Your part seals the lengthwise slot of a 50 mm air cylinder from inside, at 8 bar and up to 60 °C. Heights are from the bore's axis. The slot is 8 mm wide, and gapes about 0.4 mm more at 8 bar. Its seats start in the bore wall 10 mm either side of the middle, at height 22.9 mm, and rise at 35° to the slot. From height 28 to 28.4 mm the slot widens to 8.8 mm. At both ends the band lies on a land 8 mm wide at height 24.65 mm, and a plate presses down to height 29.2 mm. Two 4 mm anchor pins stand 532 mm apart, and the band must end within 592 mm overall. As the carriage passes, the band dips 10.5 mm between 90 and 47 mm from its middle, on 50 mm radii, and must close again behind it. Piston seals slide along its underside. 500 a year.

Pressure drives the band into the slot with 0.8 MPa × 8.4 mm = 6.7 N per mm of length. A soft seal rubber would creep through when warm, so it is a polyether TPU of Shore 55 D, extruded and cut to 588 mm.

The underside continues the bore's 25 mm radius, so the piston seals meet no step. The lips thin from 2.5 mm beside the rib to 0.04 mm at their edges, 19.7 mm apart. No die holds such an edge, so they are extruded blunt and skived.

The rib is 7.7 mm wide, with barbs 8.8 mm across that catch where the slot widens. A groove 3 mm wide and 2.5 mm deep splits it, so the barbs can fold in on their way through. The rib's top is at 29.5 mm, so the end plates squeeze it by 0.3 mm.

The holes fit the pins closely. The dip stretches the band by about 2.3 mm. That alone does not keep it taut: from 20 to 60 °C, TPU grows by about 0.00013 per °C more than the aluminium barrel, which makes 0.00013 × 40 × 532 = 2.8 mm between the pins. So the holes are punched 530 mm apart in the flat band. This adds 2 mm of stretch, leaves about 1.5 mm at 60 °C, and brings the fitted band to the 590 mm drawn.

The model, in CadQuery:

```python
"""Seal band, drawn as fitted, with its dip over a carriage that stands 6 mm off the middle.
z is from the middle of the barrel's square section, 7 mm below the bore's axis."""

from math import atan, cos, radians, sin, sqrt, tan
import cadquery as cq

BORE = 50
STROKE = 250
POSE = 6
SIDE = 78
HALF = SIDE / 2
BORE_Z = 7  # the bore lies high, so that the slot is short
CAP_L = 36
PLUG_L = 12
DAMPER_T = 4
DAMPER_STEP = 2
CHANNEL_Z = 29.5
ANCHOR = 4
ANCHOR_X = 6
PISTON_END = 121
BARREL_L = STROKE + 2 * (PISTON_END + PLUG_L + DAMPER_T - DAMPER_STEP)
SLOT_W, BARB, BARB_Z = 8, 0.4, 35
BAND_SEAT_W, BAND_SEAT_ANGLE = 20, 35  # the seal band's seat runs out into the bore without a step
BAND_SEAT_Z = BORE_Z + sqrt(BORE**2 - BAND_SEAT_W**2) / 2
BAND_W, RIB_TOP, RIB_PLAY = 19.7, 36.5, 0.15
RIB_GROOVE_W, RIB_GROOVE_Z = 3, 34
LIP_Z = BORE_Z + sqrt(BORE**2 - BAND_W**2) / 2
SEAL_BEND = (47, 90, -10.5, 50)
SEAL_BAND_L = BARREL_L + 2 * (CAP_L - 1)
BOTH = (1, -1)
ANCHORS = [end * (BARREL_L / 2 + ANCHOR_X) for end in BOTH]


def bend_points(bend, level):
    """Where a band's two arcs begin and end, from the middle outward."""
    inner, outer, rise, radius = bend
    slope = atan(-rise / (outer - inner))
    turn = -1 if rise > 0 else 1
    run = radius * tan(abs(slope) / 2)
    a, d = (inner - run, level + rise), (outer + run, level)
    b = (a[0] + radius * sin(abs(slope)), a[1] + turn * radius * (1 - cos(slope)))
    c = (d[0] - radius * sin(abs(slope)), d[1] - turn * radius * (1 - cos(slope)))
    return a, b, c, d


def band_line(bend, level, length):
    """The run of a band through the carriage, in the xz plane."""
    points = bend_points(bend, level)
    a, b, c, d = [(POSE + x, z) for x, z in points]
    e, f, g, h = [(POSE - x, z) for x, z in points]
    return (
        cq.Workplane("XZ")
        .moveTo(-length / 2, level)
        .lineTo(*h)
        .tangentArcPoint(g, relative=False)
        .lineTo(*f)
        .tangentArcPoint(e, relative=False)
        .lineTo(*a)
        .tangentArcPoint(b, relative=False)
        .lineTo(*c)
        .tangentArcPoint(d, relative=False)
        .lineTo(length / 2, level)
        .wire()
    )


def on_seat(y):
    """The point of the seal band's seat at y."""
    return y, BAND_SEAT_Z + (BAND_SEAT_W / 2 - y) * tan(radians(BAND_SEAT_ANGLE))


def seal_band_section():
    """Two lips that continue the bore and feather out to 0.04 mm on their seats, and a split rib whose barbs hold in the slot.
    When the slot gapes, pressure keeps the lips on the seats, so no groove opens beside them."""
    rib, barb = SLOT_W / 2 - RIB_PLAY, SLOT_W / 2 + BARB
    side = [
        on_seat(BAND_W / 2),
        on_seat(rib),
        (rib, BARB_Z - RIB_PLAY),
        (barb, BARB_Z + BARB),
        (barb - 2 * BARB, RIB_TOP),
        (RIB_GROOVE_W / 2, RIB_TOP),
        (RIB_GROOVE_W / 2, RIB_GROOVE_Z),
    ]
    return (
        cq.Workplane("YZ", origin=(-SEAL_BAND_L / 2, 0, 0))
        .moveTo(-BAND_W / 2, LIP_Z)
        .threePointArc((0, BORE_Z + BORE / 2), (BAND_W / 2, LIP_Z))
        .polyline(side + [(-y, z) for y, z in reversed(side)], includeCurrent=True)
        .close()
    )


def anchor_holes(d):
    """A band's holes for the anchor pins, as a tool to cut with."""
    return (
        cq.Workplane("XY", origin=(0, 0, HALF))
        .pushPoints([(x, 0) for x in ANCHORS])
        .circle(d / 2)
        .extrude(CHANNEL_Z - HALF)
    )


band = (
    seal_band_section()
    .sweep(band_line(SEAL_BEND, LIP_Z, SEAL_BAND_L), transition="transformed")
    .cut(anchor_holes(ANCHOR))
)

result = band
```
